Design the blade of a share that opens a furrow for the housing beside a milling drum. It slopes 42° down toward the front.

Datum: the middle of the blade's root, with distances down the slope and outboard. The blade is welded to a carrier underneath. This has a cross plate from 0 to 30 down the slope, spanning 134 inboard to 144 outboard, and two 20 mm ribs from 30 to 810, at 14 inboard to 6 outboard and at 106 to 126 outboard.

The housing's outer face lies 190 outboard, and the furrow must be at least that wide. The tip must run at least 550 mm lower than the root. A rock can push the tip straight up with 30 kN. Soil and stones slide over the blade all day. We need 4 of this hand a year.

Abrasion decides the material: wear steel of 450 HB, left bare and preheated for welding. A strip 288 wide and 30 thick needs only saw cuts.

A straight blade of that width would end 144 outboard, 46 short of the housing's face. I turn it 8° outward instead. Its tip then reaches 275 outboard, and both ribs still lie under it. Root and tip are sawn at the splay angle, so both edges lie square to the direction of travel.

The blade is 930 long, which puts the tip 616 mm below the root. The tip is bevelled underneath at 42°. That face lies level with the ground, so the edge leads and no heel hangs below it. The face itself, 45 mm long, slides on the furrow's floor and wears there.

Of the 30 kN, 30 x cos 42° = 22 kN bends the blade. It stands 111 mm past the ribs: 2.5 kNm on 43,200 mm³ is 57 MPa. That is for a rock at mid-tip. The outer corner stands 186 mm from the end of the outer rib: 4.1 kNm on a slanting section of some 45,000 mm³ is about 90 MPa. The plate yields at over 1,000 MPa, so it bears both.

The part in CadQuery (millimetres):

```python
"""Right skid."""

import math
import cadquery as cq


def sin(degrees):
    return math.sin(math.radians(degrees))


def cos(degrees):
    return math.cos(math.radians(degrees))


SLOPE = 42  # of the blade, down toward the front
SKID_L = 930
SKID_W = 288
SKID_T = 30
SKID_SPLAY = 8


def make_right_skid():
    """A share, which runs in the soil and opens the furrow for the end housing. The blade, from the middle of its root's underside: it is drawn along its own length, toward -y, and is turned by its splay toward +x, outboard, when it is fitted. Both ends are cut to its splay, and the tip is bevelled underneath."""
    edge = (cos(SKID_SPLAY), -sin(SKID_SPLAY), 0)
    side = cq.Plane(origin=(0, 0, 0), xDir=(sin(SKID_SPLAY), cos(SKID_SPLAY), 0), normal=edge)
    tip = -SKID_L * cos(SKID_SPLAY)
    bevel = SKID_T * cos(SLOPE) / sin(SLOPE)
    blade = cq.Workplane("XY").box(SKID_W, 2 * (SKID_L + SKID_W), SKID_T, centered=(True, True, False))
    ends = (
        cq.Workplane(side)
        .polyline([(0, 0), (0, SKID_T), (tip, SKID_T), (tip + bevel, 0)])
        .close()
        .extrude(2 * SKID_W, both=True)
    )
    return blade.intersect(ends)


result = make_right_skid()
```
